- Closes the underside of an immersed coolant pump and leads the liquid from impeller to riser.
- Datum: the chamber roof's flat iron underside, 88 mm across, on the shaft's axis. Angles run anticlockwise from above.
- Roof: three M3 threads 38 mm from the axis, at 85°, 180° and 315°. The 14 mm riser opens 30.5 mm out, at 0°.
- Impeller: 55 mm across, turning clockwise from above. Its vane tips lie 14.4 mm deep and should run 0.6 mm from the cover. Its 8 mm screw head reaches 15.1 mm.
- Gasket: soft, 3 mm wide, 1.5 mm thick, round the passage's edge; squeezed to 1.2 mm.
- Draws in 20 L/min from below; holds 0.5 bar.
- Coolant up to 70 °C with chips, which are cleared with hand tools.
- Room: 34 mm below the datum, through a 92 mm hole.
- 4,000 a year.

The vane tips set the depth: 14.4 mm plus the 0.6 mm gap puts the floor 15 mm below the joint. The face round the gasket lands directly on iron, so the gasket cannot change that gap. It lies in a rebate 1.2 mm deep, which squeezes it by a fifth.

Glass-filled polypropylene stands water-based coolant, and injection moulding forms the curved passage in one shot. The passage starts about 1 mm from the impeller, widens clockwise and ends under the riser. Its sides have 1° of draft and no undercut.

The floor is 3 mm thick and most of the passage wall 2 mm. A 26 mm inlet clears the screw head and takes 20 L/min at 0.00033 / 0.00053 = 0.6 m/s. It flares to 28 mm outside.

The flange is 4.5 mm thick, with three 3.4 mm holes. Their uneven angles let the cover fit only one way. Two 2 mm ribs brace the flange beside the screw at 180°.

The model, in FreeCAD:

```python
"""Volute cover. The joint face is z = 0."""

from math import cos, radians, sin, sqrt, tan

import FreeCAD as App
import Part
from FreeCAD import Vector

CHAMBER_D = 88
ROOF_Z = -134
IMPELLER_D = 55
BOTTOM_Z, COVER_FLANGE, COVER_FLOOR, COVER_WALL, SKIRT_T, STEP_ANGLE = -152, 4.5, 3, 2, 1.8, 103
INLET_D, TONGUE_GAP, SCROLL_RISE, THROAT_R = 26, 1.2, 3.8, 39.8
COVER_SCREW_R, COVER_SCREW_ANGLES = 38, (85, 180, 315)  # uneven, so that the cover fits one way only
GASKET_W = 3
GASKET_SET = 1.2


def polar(r, angle):
    return Vector(r * cos(radians(angle)), r * sin(radians(angle)), 0)


def unit(v):
    return v * (1 / v.Length)


def polygon(*points):
    return Part.Face(Part.makePolygon([*points, points[0]]))


def rounded(face, radius):
    """A face in the XY plane with all its corners rounded."""
    prism = face.extrude(Vector(0, 0, 1))
    solid = prism.makeFillet(radius, [e for e in prism.Edges if e.BoundBox.ZLength > 0.5])
    return min(solid.Faces, key=lambda f: f.CenterOfMass.z)


def tapered(face, amount, taper=1):
    """Extrude a face along z, with sides that lean inwards."""
    end = face.OuterWire.makeOffset2D(-abs(amount) * tan(radians(taper)), join=2).Wires[0]
    return Part.makeLoft([face.OuterWire, end.translated(Vector(0, 0, amount))], True, True)


def blend(center, r, start, end, corner, radius, grown):
    """Three points, from arc to line, of the fillet where they meet; radius is negative on an outer corner."""
    along = unit(end - start)
    out = Vector(-along.y, along.x, 0)
    h = out.dot(start - center) + radius
    w = sqrt((r + radius) ** 2 - h ** 2)
    if along.dot(corner - center) < 0:
        w = -w
    middle = center + out * h + along * w
    radial = unit(middle - center)
    return [middle + v * (grown - radius) for v in (radial, unit(radial + out), out)]


def scroll(grown=0, lean=0):
    """The volute widens clockwise from its tongue, seen from above, and ends under the riser"""
    spiral = [polar(IMPELLER_D / 2 + TONGUE_GAP + k * SCROLL_RISE / 4, -20 - 72 * k) for k in range(5)]
    throat = [polar(THROAT_R, angle) for angle in (22, 0, -13)]
    size = grown - lean
    origin = Vector(0, 0, 0)
    first = Part.Arc(*spiral[:3]).toShape().Curve
    second = Part.Arc(*spiral[2:]).toShape().Curve
    c1, r1 = first.Center, first.Radius
    c2, r2 = second.Center, second.Radius

    tongue_r = size if grown else 1  # the tongue stays sharp on a grown outline
    tongue = blend(c1, r1, throat[-1], spiral[0], spiral[0], tongue_r, size)
    outlet = blend(c2, r2, spiral[-1], throat[0], spiral[-1], 15, size)
    upper = blend(origin, THROAT_R, spiral[-1], throat[0], throat[0], -10, size)
    lower = blend(origin, THROAT_R, throat[-1], spiral[0], throat[-1], -6, size)

    joint = c1 + unit(spiral[2] - c1) * (r1 + size)
    outline = [
        Part.Arc(tongue[0], c1 + unit(spiral[1] - c1) * (r1 + size), joint),
        Part.Arc(joint, c2 + unit(spiral[3] - c2) * (r2 + size), outlet[0]),
        Part.Arc(*outlet),
        Part.LineSegment(outlet[2], upper[2]),
        Part.Arc(upper[2], upper[1], upper[0]),
        Part.Arc(upper[0], polar(THROAT_R + size, 0), lower[0]),
        Part.Arc(*lower),
        Part.LineSegment(lower[2], tongue[2]),
    ]
    if not grown:
        outline.append(Part.Arc(tongue[2], tongue[1], tongue[0]))
    return Part.Wire([curve.toShape() for curve in outline])


def tapered_scroll(depth, grown=0, taper=1):
    """The volute from the joint face down, with sides that lean inwards."""
    end = scroll(grown, depth * tan(radians(taper)))
    return Part.makeLoft([scroll(grown), end.translated(Vector(0, 0, -depth))], True, True)


COVER_SCREWS = [polar(COVER_SCREW_R, angle) for angle in COVER_SCREW_ANGLES]

r, height = CHAMBER_D / 2, ROOF_Z - BOTTOM_Z
bottom = Vector(0, 0, -height)

cover = Part.makeCone(r - 0.35, r, height, bottom)
cover = cover.makeFillet(1.2, [e for e in cover.Edges if abs(e.CenterOfMass.z + height) < 0.01])

# a pocket behind the skirt
disc = Part.Face(Part.Wire([Part.Circle(Vector(0, 0, 0), Vector(0, 0, 1), r - SKIRT_T).toShape()]))
sector = polygon(polar(20, 26), polar(2 * r, 26), polar(2 * r, STEP_ANGLE - 1.5), polar(20, STEP_ANGLE - 7))
pocket = rounded(disc.common(sector).Faces[0], 2)
# the step in the side
step = polygon(Vector(0, 0, 0), *[polar(2 * r, a) for a in (STEP_ANGLE, 180, 260, 344)])
for relief in (pocket, step):
    cover = cover.cut(tapered(relief, height - COVER_FLANGE).translated(bottom))

wall = tapered_scroll(height, COVER_WALL)
ribs = []
for y in (9, -9):
    x0, y0 = 8.3 - r - 14 / 2, y - COVER_WALL / 2
    rib = polygon(
        Vector(x0, y0, 0),
        Vector(x0 + 14, y0, 0),
        Vector(x0 + 14, y0 + COVER_WALL, 0),
        Vector(x0, y0 + COVER_WALL, 0),
    )
    ribs.append(tapered(rounded(rib, 0.8), -height))
cover = cover.multiFuse([wall, *ribs]).removeSplitter()

chamber = tapered_scroll(height - COVER_FLOOR)
floor_edges = [e for e in chamber.Edges if abs(e.CenterOfMass.z + height - COVER_FLOOR) < 0.01]
cover = cover.cut(chamber.makeFillet(1, floor_edges))

# The gasket's rebate; the face round it lands on the chamber's roof and sets the vane gap
cover = cover.cut(Part.Face(scroll(GASKET_W + 0.1)).extrude(Vector(0, 0, -GASKET_SET)))
cover = cover.cut(Part.makeCone(INLET_D / 2 + 1, INLET_D / 2, COVER_FLOOR, bottom))
for screw in COVER_SCREWS:
    cover = cover.cut(Part.makeCylinder(3.4 / 2, height, screw + bottom))

result = cover
Part.show(result)
```
